This housing carries a drone's camera module and tilts with it. We build 200 a year. Origin at the camera's centre; x right, y back, z up, in mm.

- The tilt motor is on the left. Its turning face is at x = -35, with three M2 screws at radius 7 and a lead through the middle.
- The module looks forward. Its 38 mm flange rests at y = 6 on two points at z = ±15.5, held by 2.2 mm tapping screws, and it goes in from the front.
- A lens ring, 45 in diameter with a 39.8 spigot 2.5 long, closes the front at y = -22.5.
- A balance weight closes the right side from x = 24. It has a 37.6 spigot, 3 long, and completes a ball of radius 32.5.
- Tilt ends at ±90°. The motor's barrel has a groove for a 30° lug, centred on +y, between radii 13 and 14, 2.3 deep from its rim at x = -35.6. The groove is open to the barrel's bore, in which the motor has a radius of 12.
- Stay within 41 of the centre.
- Outdoor use, light rain.

The shell is a hollow ball with two openings, inside posts and a stop lug. A mould for that would need several slides, too much for 200 a year, so it is sintered in PA12 with the lens opening up, and painted.

The ball has a radius of 32.5 mm outside and 30 mm inside. A flat band 26 mm wide runs round its middle. At the front it is cut flat at y = -22.5, with a 40 mm opening: the 38 mm flange goes through it, and the lens ring's spigot then fills it. The right side is cut at x = 24 with a 38 mm opening for the weight. That opening also gives access to the motor screws, which go in before the module, as it would cover them.

Two 6 mm posts with 1.7 mm pilot holes carry the module. On the left a 22 mm boss reaches out to the motor, with counterbores for the screw heads from inside.

Beside the boss, a 30° lug reaches 2 mm into the barrel's groove and ends the tilt.

The part in build123d (millimetres):

```python
"""Camera shell."""

import math
from build123d import *

ARM_Z = 401  # above the floor
CLEAR = {2: 2.4, 2.5: 2.9, 3: 3.4, 4: 4.5}  # clearance holes
GIMBAL_Y, GIMBAL_Z = -45, -250
KEYHOLE_D = 6
PAN_D = 43
PAN_SEAM = 86
PAN_MOTOR, SMALL_MOTOR = (35, 18, 11), (24, 15, 7)  # diameter, length, radius of the screws
PAN_FACE = 94
BULKHEAD = 2
JOINT_GAP = 0.6
BARREL_D, BARREL_ROOM = 30, 26
STOP_ARC, STOP_H, STOP_SKIN, STOP_PLAY = 30, 2, 1, 0.3  # a lug in an arc groove ends each swing
ROLL_FACE = 66
TILT_FACE = -50
BALL_R, BAND_R, BAND_W, BAND_FOOT, BOSS_D, BALL_LINE = 32.5, 31.5, 26, 15, 22, 0.6
BALL_ROOM = 30
CHEEK_X = 24
CHEEK_OPEN = 38
LENS_D = 45
LENS_SEAT = -22.5
LENS_OPEN = 40
MODULE_Y, MODULE_SCREW_Z = 6, 15.5
SIDES = (-1, 1)


def polar(r, angle):
    return r * math.cos(math.radians(angle)), r * math.sin(math.radians(angle))


def outline(points, plane=Plane.XY):
    with BuildSketch(plane) as sketch:
        with BuildLine():
            Polyline(*points, close=True)
        make_face()
    return sketch.sketch


def half_section(outside, inside=None, along="Z"):
    """Half the section of a turned piece, from its outer and inner line as (radius, place on the axis)."""
    inside = inside or [(0, outside[0][1]), (0, outside[-1][1])]
    points = [*outside, *inside[::-1]]
    return outline(points, Plane.XZ) if along == "Z" else outline([(h, r) for r, h in points])


def rod(d, start, end, along="Z", at=(0, 0)):
    """A cylinder between two places on an axis; at gives the other two coordinates."""
    i = "XYZ".index(along)
    origin, way = [*at[:i], min(start, end), *at[i:]], [float(k == i) for k in range(3)]
    return Solid.make_cylinder(d / 2, abs(end - start), Plane(origin, z_dir=way))


def sector(inner, outer, start, end, arc):
    """A piece of a ring about z, between two radii and two heights, centred on +x."""
    with BuildPart() as piece:
        revolve(Rot(0, 0, -arc / 2) * half_section([(outer, start), (outer, end)], [(inner, start), (inner, end)]), Axis.Z, arc)
    return piece.part


HUB = Pos(0, 0, ARM_Z)
GIMBAL = HUB * Pos(0, GIMBAL_Y, GIMBAL_Z)
PAN = GIMBAL * Pos(0, 0, PAN_FACE) * Rot(180, 0, 0) * Rot(0, 0, -90)  # each gimbal motor's lead lies toward its +x
ROLL = GIMBAL * Location(Plane((0, ROLL_FACE, 0), x_dir=(0, 0, 1), z_dir=(0, -1, 0)))
TILT = GIMBAL * Location(Plane((TILT_FACE, 0, 0), x_dir=(0, 1, 0), z_dir=(1, 0, 0)))
FRONT_ANGLES = (30, 150, 270)


def local(place, frame):
    return frame.inverse() * place


def rotor_holes(place, motor, head_room):
    """Through the wall in front of a gimbal motor: counterbored screws and the cable way."""
    at, spots = local(place, GIMBAL) * Pos(0, 0, motor[1]), [polar(motor[2], a) for a in FRONT_ANGLES]
    holes = [rod(KEYHOLE_D, 0, 6.5), *(rod(CLEAR[2], 0, BULKHEAD, at=spot) for spot in spots), *(rod(4.4, BULKHEAD, head_room, at=spot) for spot in spots)]
    return [at * hole for hole in holes]


def stop_lug(place, motor, d, rim):
    """On the piece that the motor turns; it runs in the arc groove in the rim of the motor's barrel."""
    return local(place, GIMBAL) * sector(motor[0] / 2 + STOP_PLAY, d / 2 - STOP_SKIN - STOP_PLAY, rim - STOP_H, motor[1] + STOP_H, STOP_ARC)


PAN_STOP, ROLL_STOP, TILT_STOP = (PAN, PAN_MOTOR, PAN_D, PAN_FACE - PAN_SEAM - JOINT_GAP), *((place, SMALL_MOTOR, BARREL_D, SMALL_MOTOR[1] - JOINT_GAP) for place in (ROLL, TILT))

foot = math.sqrt(BALL_R ** 2 - BAND_FOOT ** 2)
with BuildPart() as room:
    Sphere(BALL_ROOM, rotation=(0, 90, 0))
    add([rod(6, MODULE_Y, BALL_R, "Y", (0, side * MODULE_SCREW_Z)) for side in SIDES], mode=Mode.SUBTRACT)
    add(rod(LENS_D + 10, LENS_SEAT - BALL_R, LENS_SEAT + 4, "Y"), mode=Mode.SUBTRACT)
with BuildPart() as ball:
    with BuildSketch():
        with BuildLine():
            Polyline((-BALL_R, 0), (BALL_R, 0))
            RadiusArc((BALL_R, 0), (BAND_FOOT, foot), -BALL_R)
            Polyline((BAND_FOOT, foot), (BAND_W / 2, BAND_R), (-BAND_W / 2, BAND_R), (-BAND_FOOT, foot))
            RadiusArc((-BAND_FOOT, foot), (-BALL_R, 0), -BALL_R)
        make_face()
    revolve(axis=Axis.X)
    add([rod(BOSS_D, TILT_FACE + SMALL_MOTOR[1], -BAND_FOOT, "X"), rod(LENS_D - 0.5, LENS_SEAT, 0, "Y")])
    add([stop_lug(*TILT_STOP), local(TILT, GIMBAL) * sector(BOSS_D / 2 - 1, BARREL_ROOM / 2, SMALL_MOTOR[1], SMALL_MOTOR[1] + STOP_H, STOP_ARC)])
    seam = math.sqrt(BALL_R ** 2 - CHEEK_X ** 2) - BALL_LINE  # a line on the left, to match the balance weight's seam on the right
    revolve(half_section([(BALL_R, -CHEEK_X - BALL_LINE), (BALL_R, -CHEEK_X)], [(seam - BALL_LINE, -CHEEK_X - BALL_LINE), (seam, -CHEEK_X)], "X"), Axis.X, mode=Mode.SUBTRACT)
    add([rod(3 * BALL_R, LENS_SEAT - BALL_R, LENS_SEAT, "Y"), rod(3 * BALL_R, CHEEK_X, 2 * BALL_R, "X")], mode=Mode.SUBTRACT)
    add([room.part, rod(LENS_OPEN, LENS_SEAT, LENS_SEAT + 8, "Y"), rod(CHEEK_OPEN, CHEEK_X - 3, CHEEK_X, "X")], mode=Mode.SUBTRACT)
    add(rotor_holes(TILT, SMALL_MOTOR, 10), mode=Mode.SUBTRACT)
    add([rod(1.7, MODULE_Y, MODULE_Y + 7, "Y", (0, side * MODULE_SCREW_Z)) for side in SIDES], mode=Mode.SUBTRACT)

result = ball.part
```
